Bomb squads often have to get into a car first. Our robot's forearm should carry a fixed tool that breaks side windows and prises boot lids.

Datum: the elbow axis; x toward the wrist, y up, seen from the right.

- Mounting: a flat pad 120 × 30 mm, centred at (425, 14), its face 112 mm to the right of the arm's middle (z = 112), with two M10 screws at x = 385 and 465. The pad holds the tool outside everything that moves at the wrist.
- The wrist joint is at (610, 0), and the tool must reach at least 200 mm past it.
- A camera takes up the space behind x = 311.
- A work lamp sits on the tool at (530, 18). Its foot is 58 mm across, with two M5 screws on a 46 mm circle, turned 29 degrees, and a cable in the middle.

At most the elbow can press the tip with 5.5 kN. We need 12 a year.

Glass wants a hard point and a boot lid wants a thin, strong lip. One flat plate gives both, laser-cut from 8 mm wear steel.

The front ends in two points with a notch between them. The upper one reaches x = 858, about 248 mm past the wrist. Its weakest place is about 15 mm behind the tip, where it is only 8.1 mm deep: 5.5 kN × 15 mm / 88 mm³ = 940 MPa. The root beside the notch is 23.9 mm deep and sees 530 MPa. Structural steel would bend at both, while wear steel of 450 HB yields at over 1,000 MPa: the point holds the elbow's full push, but with little to spare. Both tips have a 2 mm radius, and the notch ends in a 4 mm one.

Behind the points the plate deepens as far as the lamp, as the bending grows. It widens to a 36 mm radius under the lamp, with a 14 mm cable hole and two tapped M5 holes. The M10 holes are plain.

The part in build123d (millimetres):

```python
"""Claw."""

import math
from collections import namedtuple
from build123d import *

Screws = namedtuple("Screws", "kind size length grip seats")  # grip: what lies between head and thread; seats: under the heads, z outward
CAP = "ISO4762"
BUTTON = "ISO7380"
SUNK = "ISO10642"
HEX = "ISO4017"
PITCH = {3: 0.5, 4: 0.7, 5: 0.8, 6: 1.0, 8: 1.25, 10: 1.5, 12: 1.75, 16: 2.0}
CLEARANCE = {3: 3.4, 4: 4.5, 5: 5.5, 6: 6.6, 8: 9.0, 10: 11.0}
HEADS = {  # across, high, key
    CAP: {3: (5.5, 3, 2.5), 4: (7, 4, 3), 5: (8.5, 5, 4), 6: (10, 6, 5), 8: (13, 8, 6), 10: (16, 10, 8)},
    BUTTON: {3: (5.7, 1.65, 2), 4: (7.6, 2.2, 2.5), 5: (9.5, 2.75, 3), 6: (10.5, 3.3, 4), 8: (14, 4.4, 5)},
    SUNK: {5: (11.2, 3.1, 3), 6: (13.44, 3.72, 4), 10: (22.4, 6.2, 6)},
    HEX: {5: (8, 3.5, 0), 6: (10, 4, 0), 8: (13, 5.3, 0), 10: (16, 6.4, 0)}}
UP = (0, 0, 1)
BOTH = (1, -1)
HERE = Location()


def seats(way, points):
    return tuple(Location(Plane(origin=p, z_dir=way)) for p in points)


def polar(radius, angle, about=(0, 0)):
    return about[0] + radius * math.cos(math.radians(angle)), about[1] + radius * math.sin(math.radians(angle))


def circle_of(count, across, z, start=0, about=(0, 0)):
    return [(*polar(across / 2, start + 360 * k / count, about), z) for k in range(count)]


FORE_HALF = 65
FORE_T = 5
FORE_IN = FORE_HALF - FORE_T
CLAW_Z = 112
CLAW_T = 8
WORK_LAMP_AT = (530, 18)
CLAW_FOOT = (425, 14)
CLAW_SCREWS = Screws(CAP, 10, 70, CLAW_Z + CLAW_T - FORE_IN, seats(UP, [(CLAW_FOOT[0] - s * 40, CLAW_FOOT[1], CLAW_Z + CLAW_T) for s in BOTH]))
WORK_LAMP_SCREWS = Screws(CAP, 5, 14, 6, seats(UP, circle_of(2, 46, CLAW_Z + CLAW_T + 6, 29, WORK_LAMP_AT)))
CUT = Mode.SUBTRACT
HANGING = (Align.CENTER, Align.CENTER, Align.MAX)


def face_through(corners):
    """A face from corners, each one point or the three points of an arc."""
    edges = []
    for here, after in zip(corners, corners[1:] + corners[:1]):
        if len(here) == 3:
            edges.append(Edge.make_three_point_arc(*here))
        if (after[0] - here[-1]).length > 1e-6:
            edges.append(Edge.make_line(here[-1], after[0]))
    return Face(Wire(edges))


def outline(*points):
    """A sketch through (x, y) or (x, y, corner radius)."""
    at, corners = [Vector(*p[:2]) for p in points], []
    for k, p in enumerate(points):
        a, b = (at[k - 1] - at[k]).normalized(), (at[(k + 1) % len(at)] - at[k]).normalized()
        half, r = math.acos(max(-1, a.dot(b))) / 2, p[2] if len(p) > 2 else 0
        corners.append([at[k] + a * r / math.tan(half), at[k] + (a + b).normalized() * (r / math.sin(half) - r), at[k] + b * r / math.tan(half)] if r else [at[k]])
    return face_through(corners)


def wrapped(*points):
    """A sketch drawn taut, counterclockwise, round points (x, y) and circles (x, y, radius); a negative radius is hollow."""
    rounds = [(*p, 0)[:3] for p in points]
    sides = [math.degrees(math.atan2(b[1] - a[1], b[0] - a[0]) - math.acos((a[2] - b[2]) / math.dist(a[:2], b[:2]))) for a, b in zip(rounds, rounds[1:] + rounds[:1])]
    turns = [(a, a + (b - a) % math.copysign(360, r) / 2, b) for a, b, (_, _, r) in zip(sides[-1:] + sides, sides, rounds)]
    return face_through([[Vector(*polar(r, a, (x, y))) for a in turn[:3 if r else 1]] for (x, y, r), turn in zip(rounds, turns)])


def disc(d, x=0, y=0):
    return Face(Wire.make_circle(d / 2, Plane((x, y, 0))))


def plate(sketch, start, thick, plane=Plane.XY, mode=Mode.ADD):
    extrude(plane.offset(start) * sketch, amount=thick, dir=plane.z_dir, mode=mode)


def pierce(*sketches, plane=Plane.XY):
    """Cuts right through."""
    extrude([plane.offset(-2000) * s for s in sketches], amount=4000, dir=plane.z_dir, mode=CUT)


def clear(screws, *frames):
    """Clearance holes."""
    with Locations(*[frame * seat for frame in frames or [HERE] for seat in screws.seats]):
        Cylinder(CLEARANCE[screws.size] / 2, screws.grip, align=HANGING, mode=CUT)
        if screws.kind == SUNK:
            across, high, _ = HEADS[SUNK][screws.size]
            Cone(across / 2 - high, across / 2, high, align=HANGING, mode=CUT)


def tap_depth(screws):
    return screws.length + 2 * PITCH[screws.size]


def tapped(screws, *frames):
    """Tapped holes, two pitches past the tips and drilled two more."""
    d, pitch, deep = screws.size, PITCH[screws.size], tap_depth(screws)
    section = outline((0, 1 - screws.grip), (d / 2, 1 - screws.grip), (d / 2, -deep), ((d - pitch) / 2, -deep), ((d - pitch) / 2, -deep - 2 * pitch), (0, -deep - 2 * pitch - 0.3 * (d - pitch)))
    with Locations(*[frame * seat for frame in frames or [HERE] for seat in screws.seats]):
        add(Solid.revolve(Plane.XZ * section, 360, Axis.Z), mode=CUT)


with BuildPart() as part:  # prises boot lids and breaks glass
    plate(wrapped((385, 14, 18), (*WORK_LAMP_AT, 36), (640, 43), (810, 89, 2), (784, 100, -4), (856, 124, 2), (650, 111, 20)), CLAW_Z, CLAW_T)
    pierce(disc(14, *WORK_LAMP_AT))
    clear(CLAW_SCREWS)
    tapped(WORK_LAMP_SCREWS)

result = part.part
```
